A pinion is needed for two shafts in a car CD player: the disc feed roller and the screw that moves the optical pick-up.

- It meshes with a PA6 gear of 30 teeth, module 0.5, 20 degrees, 4 mm wide, whose teeth are 0.06 mm thin. The axes are 11.1 mm apart.
- Both shafts are 3 mm stainless steel, knurled at the seat. The pinion must not slip or need a key.
- Torque at the roller is about 10 N·mm; speed at the screw is up to 2,150 rpm.
- Each product takes two, which makes 120,000 a year.

Eleven millimetres of nominal centre distance at module 0.5 is 22 mm of pitch diameters, of which the partner takes 15. That leaves 14 teeth on 7 mm.

Acetal is chosen against the PA6 partner, since an unlike pair wears less. The pinion is moulded, 4 mm wide to match. A torque of 10 N·mm at 3.5 mm radius is about 3 N on the tooth.

The bore is 2.92 mm, 0.08 mm under the shaft, and the knurl bites into it. Between bore and tooth roots the wall is 1.4 mm, enough to be cored by the bore alone, so the gear has no hub or pocket.

Both gears' teeth are thinned by 0.06 mm. With the 0.1 mm of extra centre distance, backlash comes to about 0.19 mm.

The model, in FreeCAD:

```python
"""Shaft gear."""

import FreeCAD as App
import Part
from FreeCAD import Vector
from math import acos, cos, pi, radians, sin, tan

PIN = 3
DECK_M, DECK_GEARS, GEAR_W = 0.5, (30, 14), 4
SIDES = (-1, 1)


def gear(m, z, shift=0, thin=0.12):
    """A 20 degree spur gear with a tooth on +X; thin is its share of the backlash, in modules."""
    involute = lambda r: tan(a := acos(min(m * z / 2 * cos(radians(20)) / r, 1))) - a
    half = lambda r: (pi / 2 - thin + 2 * shift * tan(radians(20))) / z + involute(m * z / 2) - involute(r)
    radii = [m * (z / 2 + shift + h) for h in (-1.25, 0, 1)]
    flanks = [[Vector(r * cos(a := 2 * pi * k / z + s * half(r)), r * sin(a), 0) for r in radii[::-s]] for k in range(z) for s in SIDES]
    edges = []
    for flank, following in zip(flanks, flanks[1:] + flanks[:1]):
        edges.append(Part.Arc(*flank).toShape())
        edges.append(Part.makeLine(flank[2], following[0]))
    return Part.Face(Part.Wire(edges))


blank = gear(DECK_M, DECK_GEARS[1]).extrude(Vector(0, 0, GEAR_W))
result = blank.cut(Part.makeCylinder((PIN - 0.08) / 2, GEAR_W))
Part.show(result)
```
